The flange is the output face of a robot's leg drive, between the gear carrier and the limb or crank that it turns with up to 123 N m. It lies on the inner ring of a 60 × 90 mm sealed crossed roller bearing, which stands 0.15 mm proud of the carrier and must be clamped to it even before a limb is fitted. Outward from that ring comes the housing's lip, 2 mm thick with a 67 mm bore, and then the limb, with a recess 66 mm wide and 2 mm deep. The carrier has two 6 mm drive pins and six M6 threads on a 50 mm circle, and an M4 thread in the middle; the pins reach through into the limb. Halls are dusty, and the yearly need is 2,000.

The pins take the torque straight from carrier to limb, and centre the limb with 0.02 mm of play in its holes, so the flange is a clamp and a spacer. I turn it from 7075 to 65.9 mm. That overlaps the bearing's inner ring by about 3 mm, leaves a gap of 0.55 mm in the housing's lip, and slips into the limb's 66 mm recess with 0.1 mm of play. The gap keeps out only coarse dirt; fine dust is left to the bearing's own seals.

Thickness follows from the stack: 2 mm of lip, 1 mm of running gap and 2 mm in the recess make 5 mm. One countersunk M4 in the middle pulls the flange onto the proud ring, so the drive can be handled alone; the M6 screws take over once the limb or crank is on.

The full 5 mm is needed only under those screws and at the rim. A ring-shaped pocket from 13 to 39 mm across, 3 mm deep, saves about 9 g and leaves 2 mm of floor.

CAD program (FreeCAD, mm):

```python
"""Leg flange. z = 0 is the mounting face of the drive's housing, 8 mm behind the face that lies on the bearing; z points to the limb."""

import math
import FreeCAD as App
import Part
from FreeCAD import Vector

CLEAR = {2: 2.4, 2.5: 2.9, 3: 3.4, 4: 4.5, 5: 5.5, 6: 6.6}
SUNK_HEAD = 2.24  # ISO 10642, times the thread
WIDE_SLIP = 0.1  # off the leg drive's pilot and flange, whose seats are too wide for a boring head
LIP, FLANGE = 2, 5  # housing's lip over the bearing; flange's thickness

nose_h, flange_d = 10, 66
bolts_m, bolts_r, bolts_angles = 6, 25, range(30, 360, 60)
pins_d, pins_angles = 6, (0, 180)
centre_m = 4
pocket_r, pocket_depth = (6.5, 19.5), 3  # in the leg drive's flange


def polar(r, a):
    return r * math.cos(math.radians(a)), r * math.sin(math.radians(a))


def ring(r, angles):
    return [polar(r, a) for a in angles]


def holes(d, points):
    return [Part.makeCylinder(d / 2, FLANGE, Vector(x, y, lip)) for x, y in points]


lip = nose_h - LIP
top = lip + FLANGE

part = Part.makeCylinder((flange_d - WIDE_SLIP) / 2, FLANGE, Vector(0, 0, lip))
part = part.makeChamfer(0.3, [e for e in part.Edges if isinstance(e.Curve, Part.Circle)])

for hole in holes(CLEAR[bolts_m], ring(bolts_r, bolts_angles)):
    part = part.cut(hole)
for hole in holes(pins_d + 0.02, ring(bolts_r, pins_angles)):
    part = part.cut(hole)

# countersunk screw in the centre
head_r, hole_r = SUNK_HEAD * centre_m / 2, CLEAR[centre_m] / 2
sink = head_r - hole_r
part = part.cut(Part.makeCylinder(hole_r, FLANGE, Vector(0, 0, lip)))
part = part.cut(Part.makeCone(hole_r, head_r, sink, Vector(0, 0, top - sink)))

floor = Vector(0, 0, top - pocket_depth)
pocket = Part.makeCylinder(pocket_r[1], pocket_depth, floor).cut(Part.makeCylinder(pocket_r[0], pocket_depth, floor))
part = part.cut(pocket)

result = part.removeSplitter()
Part.show(result)
```
